Closes the spring end of an air valve and stops its slide. Datum: the valve's end face on the bore's axis, z outward.

- Valve face: 35 by 24 mm. Threads M2.5, 7 deep, at (-10.3, 8.5) and (10.3, -8.5). Locating holes, 2.5 across and 2.5 deep, at (12, 7.5) and (-12, -7.5).
- An O-ring lies in a recess of the valve, 13 mm across.
- Spring: 7.4 outside, 11.5 long at rest. It stands in a 1 mm recess of the slide, whose end is then 4 mm inside the valve.
- The slide, 9.9 across, moves out 4 mm and strikes the cap.
- Air at 0.7 MPa; with the slide's push, 260 N in all.
- Screws: pan head, 5 mm across, 12 long.
- 5 to 50 °C; 3,000 a year.

The spring needs 11.5 mm; 4 of travel and 1 in the slide leave 6.5, so the cap has a pocket 8 across and 6.5 deep. A hub 14.2 wide surrounds it. It covers the O-ring's 13 mm recess and gives the slide a solid stop round the pocket.

The cap is 9.5 thick and follows the valve's 35 by 24 outline. Outside the hub it is hollow, with 1.8 mm walls and a 2 mm roof, so the plastic cools more evenly. The screw heads sit in open notches at 6 mm, which leaves 6 mm of screw in the valve. Each carries 130 N, 38 MPa in an M2.5 thread. Two moulded pegs locate the cap.

Glass-filled PBT is stiff enough for that load. One moulding gives pocket, pegs, notches and screw holes with no machining; all upright faces have draft.

The part in FreeCAD (millimetres):

```python
"""End cap."""

import math
import FreeCAD as App
import Part
from FreeCAD import Vector

VALVE_W = 35
VALVE_H = 24
END_SCREWS, CAP_PEGS = [(-10.3, 8.5), (10.3, -8.5)], [(12, 7.5), (-12, -7.5)]
END_HOLE = 2.9
PEG_D = 2.5
PEG_L = 2
WALL, DRAFT, SHELL_R = 1.8, 0.5, 0.6
CAP_L, CAP_SEAT, CAP_NOTCH, CAP_HOLE, CAP_EYE, CAP_DIMPLE = 9.5, 6, 6.4, 5, 5.2, (2.4, 0.6)
CAP_POCKET, CAP_HUB = (8, 6.5), 14.2
UP, DOWN = Vector(0, 0, 1), Vector(0, 0, -1)


def lean(height, angle):
    return height * math.tan(math.radians(angle))


def post(d, height, x=0, y=0, draft=DRAFT, way=UP):
    """A drafted boss, or the core of a hole, that stands on z = 0."""
    return Part.makeCone(d / 2, d / 2 - lean(height, draft), height, Vector(x, y, 0), way)


def pit(d, depth, x=0, y=0, draft=DRAFT):
    """The core of a hole down from the top of the cap."""
    return Part.makeCone(d / 2, d / 2 - lean(depth, draft), depth, Vector(x, y, CAP_L), DOWN)


def line(a, b):
    return Part.LineSegment(a, b).toShape()


def arc(a, b, c):
    return Part.Arc(a, b, c).toShape()


def shell_outline(z=0, inset=0):
    x, y, r = VALVE_W / 2 - inset, VALVE_H / 2 - inset, SHELL_R - inset
    cx, cy = x - r, y - r
    return Part.Wire([
        line(Vector(-cx, -y, z), Vector(cx, -y, z)),
        Part.makeCircle(r, Vector(cx, -cy, z), UP, 270, 360),
        line(Vector(x, -cy, z), Vector(x, cy, z)),
        Part.makeCircle(r, Vector(cx, cy, z), UP, 0, 90),
        line(Vector(cx, y, z), Vector(-cx, y, z)),
        Part.makeCircle(r, Vector(-cx, cy, z), UP, 90, 180),
        line(Vector(-x, cy, z), Vector(-x, -cy, z)),
        Part.makeCircle(r, Vector(-cx, -cy, z), UP, 180, 270),
    ])


def core_outline(z, boss_d, inset=0):
    """The hollow of a moulded shell at z: inside its wall, less the corners and the bosses that are tied to the wall."""
    x, y = VALVE_W / 2 - WALL - inset, VALVE_H / 2 - WALL - inset
    bar_x, bar_y = 13 - inset, 3.6 - inset
    r = boss_d / 2 + inset
    (sx, sy), (px, py) = END_SCREWS[0], CAP_PEGS[0]
    edges = []
    # the two halves are the same, half a turn apart
    for k in (1, -1):
        def at(u, v):
            return Vector(k * u, k * v, z)

        p = [
            at(-x, bar_y),
            at(-bar_x, bar_y),
            at(-bar_x, sy - math.sqrt(r**2 - (bar_x + sx)**2)),
            at(sx + r, sy),
            at(sx + r, y),
            at(px - r, y),
            at(px - r, py),
            at(px + math.sqrt(r**2 - (py - bar_y)**2), bar_y),
            at(x, bar_y),
        ]
        edges += [
            line(p[0], p[1]),
            line(p[1], p[2]),
            arc(p[2], at(sx, sy - r), p[3]),
            line(p[3], p[4]),
            line(p[4], p[5]),
            line(p[5], p[6]),
            arc(p[6], at(px, py - r), p[7]),
            line(p[7], p[8]),
            line(p[8], at(x, -bar_y)),
        ]
    return Part.Wire(edges)


def screw_notch(x, y, z, width, inset=0):
    """The U-shaped recess for a screw head, open to the nearest edge."""
    r = width / 2 - inset
    side = math.copysign(1, y)
    a, b = Vector(x - r, y, z), Vector(x + r, y, z)
    c, d = Vector(x + r, y + side * 10, z), Vector(x - r, y + side * 10, z)
    return Part.Wire([arc(a, Vector(x, y - side * r, z), b), line(b, c), line(c, d), line(d, a)])


cap = Part.makeLoft([shell_outline(), shell_outline(CAP_L, lean(CAP_L, DRAFT))], True, True)
cap = cap.makeFillet(0.4, [e for e in cap.Edges if e.BoundBox.ZMin > CAP_L - 0.01])

core_h = CAP_L - 2
core = Part.makeLoft([
    core_outline(0, CAP_NOTCH + 2.4),
    core_outline(core_h, CAP_NOTCH + 2.4, lean(core_h, DRAFT)),
], True, True)
hub = Part.makeCone(CAP_HUB / 2, CAP_HUB / 2 + lean(core_h, DRAFT), core_h)
cap = cap.cut(core.cut(hub))

for x, y in CAP_PEGS:
    cap = cap.fuse(post(PEG_D - 0.1, PEG_L, x, y, 2, DOWN))
cap = cap.cut(post(*CAP_POCKET))
for x, y in END_SCREWS:
    notch = Part.makeLoft([
        screw_notch(x, y, CAP_L, CAP_NOTCH),
        screw_notch(x, y, CAP_SEAT, CAP_NOTCH, lean(CAP_L - CAP_SEAT, 1)),
    ], True, True)
    cap = cap.cut(notch)
    cap = cap.cut(post(END_HOLE, CAP_SEAT, x, y))
cap = cap.cut(pit(CAP_EYE, 1.5))
for x, y in CAP_PEGS:
    cap = cap.cut(pit(CAP_HOLE, CAP_L - 2, x, y))
for k in (-1, 1):
    cap = cap.cut(pit(*CAP_DIMPLE, 0, k * (VALVE_H - 0.6) / 2, 30))

result = cap
Part.show(result)
```
